This housing part of an RC servo carries the motor, the position sensor and the lower ends of the gear shafts, and must pass a 40.5 x 20.5 mm opening. Heights count from the servo's bottom and x from its mid-length: a cover joins at 2.2 mm and a lid at 24 mm, with four 2 mm screws on 35 x 15 mm passing through. The lead leaves through the end wall at x = -19.9, just above the cover's seam, in a rubber grommet whose 5.9 x 3.2 mm neck is squeezed into a notch of 5.2 x 2.8 mm. A 15 x 17 mm motor hangs at x = 10.25 with its face at 22 mm, on two M1.6 screws 10 mm apart across the case; its 3.6 mm pinion reaches 24.7 mm and drives a 15.6 mm wheel on a 1.5 mm pin at x = 1.25. A second such pin, starting at 25.8 mm, stands at x = 10.55. At x = -10 the output wheel, bored 5.06 mm from 26.1 to 29 mm, turns above an 11 mm square sensor (15.5 to 20 mm high, 3 mm shaft) and presses sideways with 90 N at stall. Splash and 60 °C occur; 300,000 are needed yearly.

One ABS moulding holds the lower end of every axis, so the gear centres there depend on a single tool. A 1.2 mm deck at 22 to 23.2 mm splits the motor bay from the gears.

The second pin stands almost over the motor shaft. A 6.2 mm hood therefore bridges the pinion, with its ceiling at 24.95 mm, and carries the pin's boss. It is cut flat toward the first pin, so that pinion and wheel can mesh. Both pins press into 1.48 mm seats.

The output turns on a hollow 5 mm post, through which the sensor's shaft passes. Above its foot, 90 N x 1.6 mm on the hollow section gives about 14 MPa. Three ribs tie the foot to the walls.

Two hooks under the deck snap round the sensor. Windows in the deck let the mould form their barbs without slides. The walls have 0.5 degrees of draft, and the foot measures 39.8 x 20.2 mm.

The part in FreeCAD (millimetres):

```python
"""Middle case."""

import math
import FreeCAD as App
import Part
from FreeCAD import Vector

CASE_L, CASE_W, CORNER_R = 39.8, 19.8, 1.2  # nowhere longer, so that it tilts into a 40.5 x 20.5 tray opening, lead end first
COVER_H = 2.2
SEAM_Z = 24
DRAFT = 0.5
FOOT_GROW = (SEAM_Z - COVER_H) * math.tan(math.radians(DRAFT))  # the middle case widens toward the cover
FOOT_W = CASE_W + 2 * FOOT_GROW
GATE_MARK_X, GATE_MARK = 8.3, (3, 0.1, 0.7)  # where the middle case's gate is trimmed, at the lower seam: length, depth, height
ROOM_L, ROOM_W, ROOM_CORNER_R = 37.7, 17.7, 0.7  # at both seams
DECK_Z, DECK_T, GEAR1_ROOM_D = 23.2, 1.2, 16.3
UNDER_DECK_Z = DECK_Z - DECK_T
TOP_COLUMN_R, MIDDLE_COLUMN_R = 1.75, 2.1
LIP_PLAY = 0.1
LIP_EDGE = 0.2
TOP_LIP = (1.1, 0.6)
LEAD_IN, INNER_R, SLIP = 0.3, 0.4, 0.06  # lead-ins, inside corners, and the gap round a part that drops in
SEAL_CHAMFER = 0.3  # leads each lip in and holds its bead of sealant, which runs inside the screws
CRUSH, CRUSH_RIB_W = 0.04, 0.6  # how far a crush rib stands into the part that it grips
SCREW_GRID = (35, 15)
SCREW_HOLE_D = 2.1
SCREW_LEAD_IN = 0.2
SCREW_WAIST_Z = (COVER_H + SEAM_Z) / 2  # the holes widen both ways from here
MOTOR_CENTRES, PIN_CENTRES, OUTPUT_CENTRES = 9, 9.3, 11.25  # from the centre pin; gear 1 drops straight past the outer pin's boss
OUTPUT_X = -10
CENTRE_X = OUTPUT_X + OUTPUT_CENTRES
MOTOR_X, OUTER_X = CENTRE_X + MOTOR_CENTRES, CENTRE_X + PIN_CENTRES
GEAR1_Z = (23.5, 24.5, 26.55)  # underside, top of the wheel, top of the pinion
GREASE_GAP = 0.05
CUP_HUB_Z = 28.65
GEAR_HUB_D = 3.6
PIN_D, CENTRE_PIN_L, OUTER_PIN_L, PIN_TOP_Z = 1.5, 16, 10, 35.8
CENTRE_PIN_OVER, OUTER_PIN_OVER = 0.5, 0.25  # the length tolerances of ISO 8734: the deck's seats take the longest pins
CENTRE_SEAT_Z, OUTER_SEAT_Z = PIN_TOP_Z - CENTRE_PIN_L - CENTRE_PIN_OVER, PIN_TOP_Z - OUTER_PIN_L - OUTER_PIN_OVER
DECK_SEAT_D = PIN_D - 0.02
PIN_BOSS_D = 3.2
PIN_LEAD_IN = 0.15
HOOD_D, HOOD_Z, HOOD_FLAT_X = 6.2, (24.95, 25.9), OUTER_X - 1.35  # the hood over the motor pinion: its ceiling and top, and its flat toward gear 1
JOURNAL_D, JOURNAL_FOOT_D, JOURNAL_Z = 5, 5.6, (25.9, 29)
RIB_T, DECK_RIB_H, PARTITION_T, PARTITION_Z = 1, (1.1, 2.5), 1.2, 14  # deck ribs: height at the wall and at the journal
MOTOR_D = 15
MOTOR_BOSS_D = 4.1
MOTOR_SCREW_D = 1.6
MOTOR_SCREW_Y = 5
POT_SIZE, POT_Z, POT_PILOT_D, POT_PILOT_H, POT_SEAT_D = 11, (15.5, 20), 5, 1.5, 7.2
POT_SHAFT_D = 3
CLIP_X, CLIP_W, CLIP_T, CLIP_BARB, CLIP_RAMP, CLIP_WINDOW, CLIP_PLAY = OUTPUT_X - 2.9, 3, 1, 0.4, 1.3, 1.3, 0.15
FENCE_GAP, FENCE_Z, FENCE_RIB_PITCH = 0.15, 18.5, 7.6
NECK_W = 5.2
NECK_H = 2.8


def tan(degrees):
    return math.tan(math.radians(degrees))


def polygon(points):
    """A flat face with these corners."""
    return Part.Face(Part.makePolygon(points + points[:1]))


def rectangle(x0, y0, x1, y1, r=0):
    """An outline: its corners counterclockwise, each as x, y and corner radius."""
    return [(x0, y0, r), (x1, y0, r), (x1, y1, r), (x0, y1, r)]


def rim(outline, z, inset):
    """The start, middle, end and centre of each corner's arc, with a square-cornered outline moved inward."""
    arcs = []
    for i, (x, y, r) in enumerate(outline):
        last_x, last_y, _ = outline[i - 1]
        next_x, next_y, _ = outline[(i + 1) % len(outline)]
        before = Vector(x - last_x, y - last_y, 0).normalize()
        after = Vector(next_x - x, next_y - y, 0).normalize()
        turn = before.cross(after).z  # 1 at an outward corner, -1 at an inward one
        across = after - before
        corner = Vector(x, y, z) + across * (turn * inset)
        radius = r - turn * inset if r else 0
        centre = corner + across * radius
        arcs.append((corner - before * radius, centre - across * (radius / math.sqrt(2)), corner + after * radius, centre))
    return arcs


def rim_face(arcs):
    """The flat face inside a rim."""
    edges = []
    for i, (first, middle, last, centre) in enumerate(arcs):
        edges.append(Part.LineSegment(arcs[i - 1][2], first).toShape())
        if (last - first).Length > 1e-6:
            edges.append(Part.Arc(first, middle, last).toShape())
    return Part.Face(Part.Wire(edges))


def facing(face, outward):
    """A face, turned so that its normal points outward."""
    u0, u1, v0, v1 = face.ParameterRange
    if face.normalAt((u0 + u1) / 2, (v0 + v1) / 2).dot(outward) < 0:
        face.reverse()
    return face


def drafted(outline, start_z, end_z, angle=DRAFT):
    """A prism of an outline that narrows from start_z toward end_z by the draft angle (widens, if it is negative)."""
    way = Vector(0, 0, end_z - start_z)
    start = rim(outline, start_z, 0)
    end = rim(outline, end_z, abs(end_z - start_z) * tan(angle))
    faces = [facing(rim_face(start), way * -1)]
    for i, (first, middle, last, centre) in enumerate(start):
        before = start[i - 1][2]
        wall = polygon([before, first, end[i][0], end[i - 1][2]])
        faces.append(facing(wall, (first - before).cross(Vector(0, 0, 1))))
        if outline[i][2]:
            axis = (first - centre).cross(last - centre)
            corner = Part.LineSegment(first, end[i][0]).toShape().revolve(centre, axis, 90)
            faces.append(facing(corner, (middle - centre) * axis.z))
    faces.append(facing(rim_face(end), way))
    shell = Part.makeShell(faces)
    prism = Part.makeSolid(shell)
    if prism.Volume < 0:
        shell.reverse()
        prism = Part.makeSolid(shell)
    return prism


def case_outline(width=CASE_W):
    return rectangle(-CASE_L / 2, -width / 2, CASE_L / 2, width / 2, CORNER_R + (width - CASE_W) / 2)


def room_outline(column_r, inset=0):
    """The inside of a case part, with a screw column in each corner."""
    x, y = ROOM_L / 2 - inset, ROOM_W / 2 - inset
    r = max(ROOM_CORNER_R - inset, ROOM_CORNER_R / 2)
    column_x, column_y = SCREW_GRID[0] / 2 - column_r - inset, SCREW_GRID[1] / 2 - column_r - inset
    column_corner_r = column_r + min(inset, ROOM_CORNER_R)
    half = [(x, column_y, r), (column_x, column_y, column_corner_r), (column_x, y, r),
            (-column_x, y, r), (-column_x, column_y, column_corner_r), (-x, column_y, r)]
    return half + [(-px, -py, pr) for px, py, pr in half]


def seam_mouth(column_r, seam_z):
    """The chamfered mouth of the case part above a seam."""
    return drafted(room_outline(column_r, -SEAL_CHAMFER), seam_z, seam_z + SEAL_CHAMFER + LIP_PLAY / 2, 45)


def turned(*points, x=0, y=0):
    """A solid of revolution about an upright axis at x, y, from (radius, z) points."""
    section = polygon([Vector(x + r, y, z) for r, z in points])
    return section.revolve(Vector(x, y, 0), Vector(0, 0, 1), 360)


def socket(d, mouth_z, end_z, x=0, y=0, lead=LEAD_IN, draft=DRAFT):
    """A cored hole with a lead-in at its mouth; d is its size at the far end."""
    way = math.copysign(1, end_z - mouth_z)
    mouth_r = d / 2 + (abs(end_z - mouth_z) - lead) * tan(draft)
    throat = [(mouth_r, mouth_z + way * lead)] if lead else []
    return turned((0, mouth_z), (mouth_r + lead, mouth_z), *throat, (d / 2, end_z), (0, end_z), x=x, y=y)


def screw_places():
    return [(x * SCREW_GRID[0] / 2, y * SCREW_GRID[1] / 2) for x in (-1, 1) for y in (-1, 1)]


CLIP_Y = POT_SIZE / 2 + SLIP
CLIP_CATCH_Z = POT_Z[0] - CLIP_PLAY


def opposite_pair(shape):
    """A shape, and its copy half a turn round the output axis."""
    return [shape, shape.rotated(Vector(OUTPUT_X, 0, 0), Vector(0, 0, 1), 180)]


def pot_clip():
    """A hook that hangs from the deck and catches under the potentiometer."""
    tip_z = CLIP_CATCH_Z - CLIP_RAMP
    root_y = CLIP_Y + (UNDER_DECK_Z - CLIP_CATCH_Z) * tan(DRAFT)
    section = [(root_y, UNDER_DECK_Z), (root_y + CLIP_T + 0.05, UNDER_DECK_Z), (CLIP_Y + CLIP_T, tip_z), (CLIP_Y + 0.1, tip_z),
               (CLIP_Y - CLIP_BARB, CLIP_CATCH_Z - 0.25), (CLIP_Y - CLIP_BARB, CLIP_CATCH_Z), (CLIP_Y, CLIP_CATCH_Z)]
    clip = polygon([Vector(CLIP_X - CLIP_W, y, z) for y, z in section]).extrude(Vector(2 * CLIP_W, 0, 0))
    strip = rectangle(CLIP_X - CLIP_W / 2, -CASE_W / 2, CLIP_X + CLIP_W / 2, CASE_W / 2)
    return clip.common(drafted(strip, UNDER_DECK_Z, tip_z))


def clip_window():
    """The window in the deck through which the mould forms a hook's barb."""
    window = rectangle(CLIP_X - CLIP_W / 2, CLIP_Y - CLIP_WINDOW, CLIP_X + CLIP_W / 2, CLIP_Y)
    return drafted(window, CLIP_CATCH_Z, DECK_Z + 0.5, -DRAFT)


def pot_fence():
    """A rib from wall to wall under the deck; its two crush ribs keep the potentiometer from turning."""
    side_x = OUTPUT_X + POT_SIZE / 2
    reach = ROOM_W / 2 + LEAD_IN
    fence = drafted(rectangle(side_x + FENCE_GAP, -reach, side_x + FENCE_GAP + RIB_T, reach), UNDER_DECK_Z, FENCE_Z)
    crest_x, foot_x = side_x - CRUSH, side_x + FENCE_GAP + RIB_T / 4
    section = [(foot_x, FENCE_Z), (foot_x, UNDER_DECK_Z), (crest_x, UNDER_DECK_Z), (crest_x, FENCE_Z + RIB_T)]
    crush_ribs = []
    for side in (1, -1):
        y = side * FENCE_RIB_PITCH / 2 - CRUSH_RIB_W / 2
        crush_ribs.append(polygon([Vector(x, y, z) for x, z in section]).extrude(Vector(0, CRUSH_RIB_W, 0)))
    return fence.fuse(crush_ribs).removeSplitter()


def hood_room():
    """Room for the motor's boss and pinion; the hood's flat opens it toward gear 1."""
    return socket(MOTOR_BOSS_D + 2 * SLIP - 0.05, UNDER_DECK_Z, HOOD_Z[0], MOTOR_X, lead=SCREW_LEAD_IN)


def top_lip():
    top_z = SEAM_Z + TOP_LIP[1]
    lip = drafted(room_outline(TOP_COLUMN_R, LIP_PLAY), SEAM_Z, top_z, 1)
    return lip.makeChamfer(LIP_EDGE, [e for e in lip.Edges if e.BoundBox.ZMin > top_z - 0.01])


def gate_mark():
    length, depth, height = GATE_MARK
    return Part.makeBox(length, depth, height, Vector(GATE_MARK_X - length / 2, FOOT_W / 2 - depth, COVER_H))


def make_middle_case():
    pocket_r = MOTOR_D / 2 + SLIP
    # shell, open below
    middle = drafted(case_outline(FOOT_W), COVER_H, SEAM_Z)
    middle = middle.cut(gate_mark())
    bay = drafted(room_outline(MIDDLE_COLUMN_R), COVER_H, UNDER_DECK_Z)
    bay = bay.makeFillet(INNER_R, [e for e in bay.Edges if e.BoundBox.ZMin > UNDER_DECK_Z - 0.01])
    middle = middle.cut(bay)
    middle = middle.cut(seam_mouth(MIDDLE_COLUMN_R, COVER_H))
    # locating lip, and sunk gear deck with room for gear 1
    middle = middle.fuse(top_lip()).removeSplitter()
    middle = middle.cut(drafted(room_outline(TOP_COLUMN_R, LIP_PLAY + TOP_LIP[0]), SEAM_Z + TOP_LIP[1], DECK_Z, 1))
    middle = middle.cut(Part.makeCylinder(GEAR1_ROOM_D / 2, SEAM_Z + TOP_LIP[1] - DECK_Z, Vector(CENTRE_X, 0, DECK_Z)))
    middle = middle.removeSplitter()
    # hollow journal of the output gear with three ribs out to the walls
    foot_z, top_z = JOURNAL_Z
    journal = turned((0, DECK_Z), (JOURNAL_FOOT_D / 2, DECK_Z), (JOURNAL_FOOT_D / 2 - 0.05, foot_z), (JOURNAL_D / 2 + (top_z - 0.2 - foot_z) * tan(DRAFT), foot_z),
                     (JOURNAL_D / 2, top_z - 0.2), (JOURNAL_D / 2 - 0.2, top_z), (0, top_z), x=OUTPUT_X)
    middle = middle.fuse(journal).removeSplitter()
    reach = ROOM_W / 2 - LIP_PLAY - TOP_LIP[0] / 2
    section = [(0, 0), (reach, 0), (reach, DECK_RIB_H[0]), (JOURNAL_D / 2, DECK_RIB_H[1]), (0, DECK_RIB_H[1])]
    rib = polygon([Vector(OUTPUT_X + r, -RIB_T / 2, DECK_Z + h) for r, h in section]).extrude(Vector(0, RIB_T, 0))
    for angle in (90, 180, 270):
        middle = middle.fuse(rib.rotated(Vector(OUTPUT_X, 0, 0), Vector(0, 0, 1), angle)).removeSplitter()
    # thrust boss of gear 1; hood over the pinion with the outer pin's boss
    thrust_boss = Part.makeCylinder(GEAR_HUB_D / 2, GEAR1_Z[0] - GREASE_GAP - DECK_Z, Vector(CENTRE_X, 0, DECK_Z))
    middle = middle.fuse(thrust_boss).removeSplitter()
    boss_r, boss_top = PIN_BOSS_D / 2, CUP_HUB_Z - GREASE_GAP
    hood = turned((0, DECK_Z), (HOOD_D / 2, DECK_Z), (HOOD_D / 2 - 0.05, HOOD_Z[1]), (boss_r + 0.05, HOOD_Z[1]), (boss_r, boss_top), (0, boss_top), x=OUTER_X)
    low_z, high_z = DECK_Z - 1, boss_top + 1
    beyond_flat = polygon([
        Vector(HOOD_FLAT_X + (low_z - HOOD_Z[1]) * tan(DRAFT), -HOOD_D, low_z),
        Vector(OUTER_X + HOOD_D, -HOOD_D, low_z),
        Vector(OUTER_X + HOOD_D, -HOOD_D, high_z),
        Vector(HOOD_FLAT_X + (high_z - HOOD_Z[1]) * tan(DRAFT), -HOOD_D, high_z),
    ]).extrude(Vector(0, 2 * HOOD_D, 0))
    middle = middle.fuse(hood.common(beyond_flat)).removeSplitter()
    middle = middle.cut(hood_room())
    # motor pocket: a partition that carries the centre pin's boss, and three ribs
    pocket_x = MOTOR_X - pocket_r
    reach = ROOM_W / 2 + LEAD_IN
    ribs = [
        rectangle(pocket_x - PARTITION_T, -reach, pocket_x, reach),
        rectangle(MOTOR_X - PARTITION_T / 2, -reach, MOTOR_X + PARTITION_T / 2, -pocket_r),
        rectangle(MOTOR_X + pocket_r, -PARTITION_T / 2, MOTOR_X + reach, PARTITION_T / 2),
        rectangle(MOTOR_X - PARTITION_T / 2, pocket_r, MOTOR_X + PARTITION_T / 2, reach),
    ]
    middle = middle.fuse([drafted(outline, UNDER_DECK_Z, PARTITION_Z) for outline in ribs]).removeSplitter()
    boss_end = CENTRE_SEAT_Z - RIB_T
    boss_h = UNDER_DECK_Z - boss_end
    pin_boss = Part.makeCone(GEAR_HUB_D / 2 - boss_h * tan(DRAFT), GEAR_HUB_D / 2, boss_h, Vector(CENTRE_X, 0, boss_end))
    boss_limit = rectangle(pocket_x - 0.1 - HOOD_D, -HOOD_D / 2, pocket_x - 0.1, HOOD_D / 2)
    pin_boss = pin_boss.common(drafted(boss_limit, UNDER_DECK_Z, boss_end))
    middle = middle.fuse(pin_boss).removeSplitter()
    # rounded root of partition and boss, within the corner radius of the motor's can
    roots = [e for e in middle.Edges if abs(e.CenterOfMass.z - UNDER_DECK_Z) < 0.01]
    middle = middle.makeFillet(INNER_R, [e for e in roots if abs(e.CenterOfMass.x - CENTRE_X) < GEAR_HUB_D and abs(e.CenterOfMass.y) < MOTOR_D / 2])
    # potentiometer seat with two hooks and two fences
    pilot_end = POT_Z[1] + POT_PILOT_H + 0.2
    seat = Part.makeCone(POT_SEAT_D / 2, POT_SEAT_D / 2 + 0.1, UNDER_DECK_Z - POT_Z[1], Vector(OUTPUT_X, 0, POT_Z[1]))
    middle = middle.fuse(seat).removeSplitter()
    middle = middle.cut(opposite_pair(clip_window()))
    middle = middle.fuse(opposite_pair(pot_clip())).removeSplitter()
    middle = middle.fuse(opposite_pair(pot_fence())).removeSplitter()
    middle = middle.cut(socket(POT_PILOT_D + 2 * SLIP, POT_Z[1], pilot_end, OUTPUT_X))
    middle = middle.cut(socket(POT_SHAFT_D + 0.2, pilot_end, top_z, OUTPUT_X))
    # pin sockets and screw holes
    for x, z, floor in ((CENTRE_X, GEAR1_Z[0], CENTRE_SEAT_Z), (OUTER_X, CUP_HUB_Z, OUTER_SEAT_Z)):
        middle = middle.cut(socket(DECK_SEAT_D, z - GREASE_GAP, floor, x, lead=PIN_LEAD_IN, draft=0))
    for y in (MOTOR_SCREW_Y, -MOTOR_SCREW_Y):
        middle = middle.cut(Part.makeCylinder(MOTOR_SCREW_D / 2 + 0.1, DECK_T, Vector(MOTOR_X, y, UNDER_DECK_Z)))
    for mouth_z, lead in ((COVER_H, SCREW_LEAD_IN), (SEAM_Z, 0)):
        middle = middle.cut([socket(SCREW_HOLE_D, mouth_z, SCREW_WAIST_Z, x, y, lead) for x, y in screw_places()])
    # notch for the grommet
    middle = middle.cut(Part.makeBox(3, NECK_W, NECK_H, Vector(-CASE_L / 2 - 1.5, -NECK_W / 2, COVER_H)))
    return middle.removeSplitter()


result = make_middle_case()
Part.show(result)
```
